A bicycle chain's sprocket teeth push on this piece, which has to turn as it seats so that it doesn't scrape the tooth. It runs loosely on two fixed collars, 5.0 mm in diameter (+0.05/−0.1) and 1.0 mm high, which stand on facing side plates and have 0.2 mm root radii. Nothing else keeps those plates apart, and they may never come closer than 2.18 mm. The sprocket standard allows at most 7.75 mm across the outside. One tooth can push with the full 2,500 N. Grit and rain get in, with oil now and then. Yearly need: 114 million.

The length does two jobs here: the roller is also the spacer between the plates. I make it 2.20 mm and grind it to ±0.02 mm, so the plates never close below 2.18 mm.

The outside is 7.65 mm, which leaves 0.1 mm for forming scatter under the 7.75 mm limit. The bore is 5.2 mm, 0.2 mm over the collars. Even a small bore of 5.15 mm turns freely on a large collar of 5.05 mm. All edges have a 0.3 mm radius, more than the collars' 0.2 mm root, so the roller's ends can reach the plates without riding up.

A plain ring with a straight bore can be cold formed from wire and its web pierced out, with far less waste than turning. The steel is 16MnCr5, case-hardened for a surface that resists the teeth over a tough core in the 1.2 mm wall. Tumbling smooths it, and a phosphate coat holds oil.

The model, in CadQuery:

```python
"""Roller."""

import cadquery as cq

INNER_WIDTH = 2.18  # at least
ROLLER_D = 7.65
ROLLER_L_TOL = 0.02
ROLLER_L = INNER_WIDTH + ROLLER_L_TOL
ROLLER_BORE = 5.2
ROLLER_EDGE_R = 0.3  # clears the collars' root

result = (
    cq.Workplane("XY")
    .circle(ROLLER_D / 2)
    .circle(ROLLER_BORE / 2)
    .extrude(ROLLER_L / 2, both=True)
    .edges("%CIRCLE")
    .fillet(ROLLER_EDGE_R)
)
```
